Electricians will fasten one copper wire of 10 to 16 mm² under this piece, and it must hold every strand. The largest wire is 5.1 mm across and flattens to about 3.5 mm high.

Datum: the screw's axis where it meets the flat terminal face. The M5 screw is tightened to 2 N·m through a 9.2 mm spring washer. The terminal is 15 mm wide, 7.5 to each side of the screw, and the wire runs past the screw on one side, parallel to the terminal's edges. Insulating walls stand 11.3 mm from the axis on the wire's side and 7.7 mm on the other. Along the wire, a ledge leaves 4.9 mm on one side of the axis. Damp cabinet. Sixteen go into each switch, 800,000 a year. Eight of them stand on a copper link, 1.2 mm thick and as wide as the terminal, which joins the two load terminals of a pole. The load's wire goes under one of these two plates; the other holds the link alone. Under the lip, insulation lies 2 mm behind the terminal's face.

A flat washer would tip over a wire that lies on one side only. This is a saddle instead. On the free side a heel 3.5 mm high, the height of the flattened wire, stands on the terminal and keeps the plate level over the largest wire. On the wire's side a lip leaves a channel 5.3 mm wide beside the screw. The lip reaches 0.5 mm past the terminal's face, 0.3 clear of its edge, so strands cannot escape sideways.

The saddle alone does not suit the four screws that hold only the link. With no wire beneath it, the plate tips until its lip lands on the insulation, 3.2 mm below the link's face, and a joint for 63 A then rests partly on plastic that creeps. So a 10 mm stub of bare, solid 10 mm² copper wire lies in the channel at each load screw that gets no wire. It is 3.6 mm across, within 0.1 of the heel's height, and keeps the plate level; a stub of stranded wire would fall apart. The switch's designer is asked for four per switch, one put in at each pole in the factory, and for a line in the wiring instructions: where the load's wire takes the stub's place, the stub moves to the pole's other load screw.

The plate is 2.5 mm thick, 9 mm along the wire and 17.8 across, with a 5.5 mm hole. It is stamped from DC01, which at this thickness still bends to a 0.8 mm inner radius across the rolling direction, then case-hardened, zinc plated and baked straight after plating, because hard steel takes up hydrogen in the bath and can crack later under load.

The hardening is needed because the screw's 2,000 N bends the narrow sections beside the hole far past the yield of soft steel. A simple beam sum sets the thickness. Heel and wire carry the plate 6.25 and 5.15 mm from the axis; less what the washer spreads, about 3,250 N·mm falls on a section modulus of 3.6 mm³. That makes about 900 MPa, against some 2,000 at most in a hard case. A plate 1.5 mm thick would come to 2,600 MPa, too much even when hardened. At 2.5 mm the lip still ends 1 mm short of the wall. The set it takes at 2 N·m has to be tested.

The model, in CadQuery:

```python
"""Clamp plate. A saddle, z = 0 on the terminal. The wire lies between the screw and the lip, which passes the terminal's edge; the heel keeps it square."""

import cadquery as cq

TERMINAL_W = 15
SCREW_D = 5
WIRE_ROOM, HEEL, LIP = 5.3, 3.5, 4  # for 16 mm2 (IEC 60228), 5.1 across and about 3.5 high when squeezed
CLAMP_H = 9
CLAMP_T = 2.5  # at 1.5 even a hardened plate is too weak beside the hole
CLAMP_BEND = 0.8
CLAMP_HOLE = 5.5
LIP_X = SCREW_D / 2 + WIRE_ROOM

heel, lip, top, outer = -TERMINAL_W / 2, LIP_X + CLAMP_T, HEEL + CLAMP_T, CLAMP_BEND + CLAMP_T

result = (
    cq.Workplane("XZ")
    .polyline([(heel, 0), (heel + CLAMP_T, 0), (heel + CLAMP_T, HEEL), (LIP_X, HEEL),
               (LIP_X, HEEL - LIP), (lip, HEEL - LIP), (lip, top), (heel, top)])
    .close()
    .extrude(CLAMP_H / 2, both=True)
    .edges("|Y").edges(">>Z[-2]").fillet(CLAMP_BEND)
    .edges("|Y").edges(">>Z").fillet(outer)
    .faces(">Z").workplane(origin=(0, 0, 0))
    .hole(CLAMP_HOLE)
)
```
